A carton gripper carries its air valves on its side, and this piece holds them there and shields them from knocks. The gripper's side frame has two M6 threads, level and 110 mm apart; take the point midway between them as the datum. The frame's lower edge is 50 below it. The valve block is 100 wide, 200 high and 45 deep, weighs 1.4 kg, has a plug on top and two M6 threads 160 apart on its upright centre line, 20 from its top and bottom, and must hang inward, below the frame's edge. Nothing may reach 320 below the datum, where the tops of carried cartons begin. The gripper accelerates at up to 20 m/s² in card dust, and thirty are needed a year.

A flat plate does both jobs, so it is laser cut from 5 mm aluminium 6061, with no bends. Every gram here counts against the robot's payload; this plate weighs about 0.7 kg.

It is 155 wide and 350 high. That covers the valve block with 27.5 mm to spare on each side and 15 below, and ends 305 under the datum, 15 above the cartons.

The valve holes are 110 and 270 below the datum, which puts the top of the block 40 under the frame's edge and leaves room for its plug. All four holes are 6.6 for M6 screws from outside.

At 20 m/s² sideways the block and the plate bend the section at the upper screws with about 7 N m. Over 142 × 5 mm that is 12 MPa.

The model, in CadQuery:

```python
"""Valve plate. The origin is the middle of its inner face, 130 below the datum; Y points up and Z outward.
GUARD_X, GUARD_SCREWS and DECK_TOP are measured from the middle of the gripper's mounting face."""

import cadquery as cq

CLEAR = {3: 3.4, 4: 4.5, 5: 5.5, 6: 6.6, 8: 9, 10: 11, 12: 13.5, 16: 17.5, 20: 22}

GRIP_T = 12
BRIDGE_H = 138
DECK_TOP = -GRIP_T - BRIDGE_H
GUARD_X = -285
GUARD_W = 155
GUARD_H = 350
GUARD_SCREWS, VALVE_SCREWS = [(GUARD_X + x, -195) for x in (-55, 55)], [(0, 20), (0, -140)]
GUARD_HOLES = [(x - GUARD_X, z - DECK_TOP + GUARD_H / 2) for x, z in GUARD_SCREWS] + VALVE_SCREWS
w = GUARD_W
h = GUARD_H
t = 5
radius = 5
holes = GUARD_HOLES
d = CLEAR[6]

result = (
    cq.Workplane("XY")
    .box(w, h, t, centered=(True, True, False))
    .edges("|Z")
    .fillet(radius)
    .faces(">Z")
    .workplane(origin=(0, 0, 0))
    .pushPoints(holes)
    .hole(d)
)
```
